To lower a spring-lifted tow pin by 48 mm, a worm gearmotor turns a roller that presses on the pin's carrier. The part you design joins the motor's shaft to the roller's stud, 26 mm from the shaft's axis.

Datum: the shaft's axis and a bracket's face behind the part. The shaft is 14 mm thick, ends 17 mm from that face and has a 5 x 5 x 14 key standing 2 mm out of it. When the motor parks with the roller at the top, the key points to the right, seen from the stud's side. The stud has a 6 mm plain shank, 8 mm long, then 8 mm of M6 thread; its shoulder must seat 17 mm from the bracket's face. Guide screws travel up and down with the pin on both sides, their near edges 41 mm to the side of the axis.

The job takes 3 N m at every stroke. A jammed pin brings the motor to its limit of 20 N m for 2 s. One per vehicle: 300 a year.

The stud's shank and thread together need 16 mm, and the seat is 17 mm from the bracket. A 16 mm thick arm gives both and keeps 1 mm clear behind.

I mill it from S235. The outline and both reamed holes come from one clamping, so the 26 mm throw is true. The keyway is broached afterwards, as a milling cutter would leave round corners in the key's way. Round the shaft the radius is 16 mm, which leaves 6.7 mm over the keyway. Round the stud it is 9 mm. The tip sweeps 35 mm and passes the guide screws 6 mm away.

At 20 N m the key presses with 20 / 0.007 = 2860 N on 14 x 2 mm, or 102 MPa, which S235 bears; normal strokes give 15 MPa. The keyway is 2.3 mm deep, so the key has air above it. An M5 set screw opposite the stud keeps the crank from sliding along the shaft.

CAD program (build123d, mm):

```python
"""Crank. The shaft's axis is z, the stud's lies toward +y.

Its back is z = 0, 1 mm in front of the bracket's face; z points away from the bracket, and the stud's shoulder seats on z = 16.
"""

from math import asin, cos, sin
from build123d import *

STROKE = 48
CRANK_GAP = 4  # between roller and the pin's carrier at the top, more than the pin's elastic upper stop gives
THROW = (STROKE + CRANK_GAP) / 2
CRANK_Y = (39, 55)
CRANK_SHAFT = 14
KEY = 5
HUB_KEYWAY = 2.3
CRANK_R = (16, 9)  # round the shaft and round the stud
ON, UNDER = (Align.CENTER, Align.CENTER, Align.MIN), (Align.CENTER, Align.CENTER, Align.MAX)
CUT = Mode.SUBTRACT


def level(z):
    return Plane.XY.offset(z)


def across(y):
    """The plane at y, with x and z on it. It faces -y."""
    return Plane.XZ.offset(-y)


def seats(plane, spots, flip=False):
    """Places on a plane, their z pointing out of it (or, with flip, into it)."""
    return [plane.location * Pos(*spot) * Rot(180 * flip, 0, 0) for spot in spots]


def outline(plane, *corners):
    """A polygon. A corner's third number rounds it, or if negative chamfers it."""
    points = [c[:2] for c in corners]
    area = sum(a[0] * b[1] - a[1] * b[0] for a, b in zip(points, points[1:] + points[:1]))
    with BuildSketch(plane) as sketch:
        Polygon(*(points if area > 0 else points[::-1]), align=None)
        for a, b, size in (c for c in corners if len(c) == 3):
            corner = sketch.vertices().sort_by_distance((a, b, 0))[0]
            fillet(corner, size) if size > 0 else chamfer(corner, -size)
    return sketch.sketch


def block(x, y, z, mode=Mode.ADD):
    """A box between two x, two y and two z."""
    with Locations((sum(x) / 2, sum(y) / 2, sum(z) / 2)):
        Box(abs(x[1] - x[0]), abs(y[1] - y[0]), abs(z[1] - z[0]), mode=mode)


def bosses(places, d, height):
    with Locations(*places):
        Cylinder(d / 2, height, align=ON)


def holes(places, d, depth):
    with Locations(*places):
        Cylinder(d / 2, depth, align=UNDER, mode=CUT)


t, (big, small) = CRANK_Y[1] - CRANK_Y[0], CRANK_R
lean = asin((big - small) / THROW)
flank = [(big * cos(lean), big * sin(lean)), (small * cos(lean), THROW + small * sin(lean))]
with BuildPart() as part:
    extrude(outline(level(0), *flank, *[(-x, y) for x, y in flank[::-1]]), t)
    bosses([Pos(0, 0)], 2 * big, t)
    bosses([Pos(0, THROW)], 2 * small, t)
    holes([Pos(0, 0, t)], CRANK_SHAFT, t)
    block((0, CRANK_SHAFT / 2 + HUB_KEYWAY), (-KEY / 2, KEY / 2), (0, t), CUT)
    holes([Pos(0, THROW, t)], 6, t)  # reamed H7 for the stud's shank, tapped M6 behind it
    holes(seats(across(-big), [(0, t / 2)]), 5, big)

result = part.part
```
